On a folding spray drone, this piece joins one fixed arm to two branches, each with a motor at its end. Take the point where the three axes meet as datum, x outward. The arm is an octagonal tube, 36 mm wide and 26 mm high with 7 mm corners. It comes in along −x, ends at x = −21, and is drilled on top for M3 screws at (−57, 0) and (−38, ±7.5). Two hinge stubs leave at 43.5° to each side. Each has a 25.9 mm spigot from 15 to 32 mm along its axis, a 33.6 mm collar seating at 32 mm, and an M3 cross thread at 24 mm, reached from below. Six motor leads pass through the inside, and on half of the pieces a hose tee hangs from an M3 screw underneath at (−5, 9). Each motor lifts 50 N at 420 mm along its branch. It lives outdoors in spray drift, and 600 are needed a year.

Three tubes meet here and leads must pass between them, so the piece is a hollow shell. Milling that from solid 600 times a year wastes metal and time; I cast it in A356 in a die, with cores for the inside, and paint it.

The arm's socket is 45 mm long and tapers from 37 × 27 to 36.5 × 26.5 mm, which leaves a gap for epoxy. A ledge at its end stops the arm. The room behind the ledge widens again, which keeps the wall near 3 mm, so that core has to be broken out.

Each neck is 32 mm outside. It is cored at 24 mm and bored to 26 mm for 18 mm from its face, so the machined bore, not the casting, aligns the stub. The remaining 3 mm wall sees 50 N × 388 mm / 1,815 mm³ = 11 MPa at the neck's face. Small pads under the necks give the stub screws flat seats, and a 2 mm fillet eases the crotch.

On the half that carry no tee, an M3 hole at (−5, 9) would stand open and let spray drift in to the leads, so it is drilled and tapped only in the 300 a year that get one. Both kinds come from the same casting. HAS_TEE in the program chooses between them, and is set here to the piece with the hole.

CAD program (CadQuery, mm):

```python
"""Fork."""

import cadquery as cq

SPREAD = 43.5
KEY_HOLE = 3.1  # a close hole for an M3 screw that clocks a part
ARM_SEAT = -21
FORK_OUTSIDE = [(-66, 43, 32.6, 9), (0, 43, 32.6, 9), (18, 18, 26, 6)]  # x, width, height, chamfer
FORK_SOCKET = [(-66, 37, 27, 7.3), (ARM_SEAT, 36.5, 26.5, 7.1)]
FORK_ROOM = [(ARM_SEAT, 34.5, 24.5, 6.7), (-16, 37, 27, 7.3), (-1, 37, 27, 7.3), (14, 16, 21, 4.8)]
FORK_TOP = FORK_OUTSIDE[0][2] / 2
FORK_RIBS, FORK_RIB = (-20, -15, -10), (2.4, 24, 0.8)
FORK_SCREWS = [(-57, 0), (-38, 7.5), (-38, -7.5)]
NECK_D, NECK_END, CROTCH = 32, 32, 2
NECK_BORE, NECK_FLOOR, NECK_CORE = 26, 14, 24
NECK_SCREW, NECK_PAD_D, NECK_PAD_Z = 24, 8, 18
TEE_SCREW = (-5, 9)
HAS_TEE = True  # False for the half that carry no tee, where an open hole would let spray drift in


def octagon(x, width, height, chamfer, ridge=0.0):
    """A section across X; a ridge along the sides gives draft from the middle plane."""
    y, z = width / 2, height / 2
    side = [(y - chamfer, -z), (y - ridge, chamfer - z), *([(y, 0)] if ridge else []), (y - ridge, z - chamfer), (y - chamfer, z)]
    points = side + [(-a, -b) for a, b in side]
    return cq.Wire.makePolygon([cq.Vector(x, a, b) for a, b in points], close=True)


def loft(sections):
    return cq.Workplane(obj=cq.Solid.makeLoft(sections, True))


def to_neck(body, side):
    """Turn a body from the X axis to the axis of one neck."""
    return body.rotate((0, 0, 0), (0, 0, 1), side * SPREAD)


def fork_outside():
    fork = loft([octagon(*row, ridge=0.3) for row in FORK_OUTSIDE])
    for side in (1, -1):
        neck = cq.Workplane("YZ").circle(NECK_D / 2).extrude(NECK_END)
        pad = cq.Workplane(
            obj=cq.Solid.makeCone(NECK_PAD_D / 2, NECK_PAD_D / 2 + 0.5, 4, cq.Vector(NECK_SCREW, 0, -NECK_PAD_Z))
        )
        fork = fork.union(to_neck(neck, side)).union(to_neck(pad, side))
    fork = (
        fork.edges()
        .filter(lambda e: abs(e.Center().y) < 0.1 and e.Center().x > FORK_OUTSIDE[-1][0] + 1)
        .fillet(CROTCH)
    )
    ribs = (
        cq.Workplane()
        .pushPoints([(x, 0) for x in FORK_RIBS])
        .box(FORK_RIB[0], FORK_RIB[1], 2 * (FORK_TOP + FORK_RIB[2]))
    )
    return fork.union(ribs)


def fork_core():
    socket = loft([octagon(*row) for row in FORK_SOCKET])
    room = loft([octagon(*row) for row in FORK_ROOM])
    return socket.union(room)


def neck_core(side):
    plane = cq.Plane(origin=(0, 0, 0), xDir=(0, side, 0), normal=(1, 0, 0))
    return to_neck(cq.Workplane(plane).circle(NECK_CORE / 2).extrude(NECK_END), side)


fork = fork_outside().cut(fork_core()).cut(neck_core(1)).cut(neck_core(-1))

for side in (1, -1):
    bore = cq.Workplane("YZ", origin=(NECK_FLOOR, 0, 0)).circle(NECK_BORE / 2).extrude(2 * (NECK_END - NECK_FLOOR))
    fork = fork.cut(to_neck(bore, side))

fork = fork.cut(cq.Workplane(origin=(0, 0, FORK_TOP)).pushPoints(FORK_SCREWS).circle(1.7).extrude(-6))

for side in (1, -1):
    key = cq.Workplane(origin=(NECK_SCREW, 0, -NECK_PAD_Z)).circle(KEY_HOLE / 2).extrude(6, both=True)
    fork = fork.cut(to_neck(key, side))

if HAS_TEE:
    fork = fork.cut(cq.Workplane(origin=(*TEE_SCREW, -FORK_TOP)).circle(1.5).extrude(6, both=True))

result = fork
```
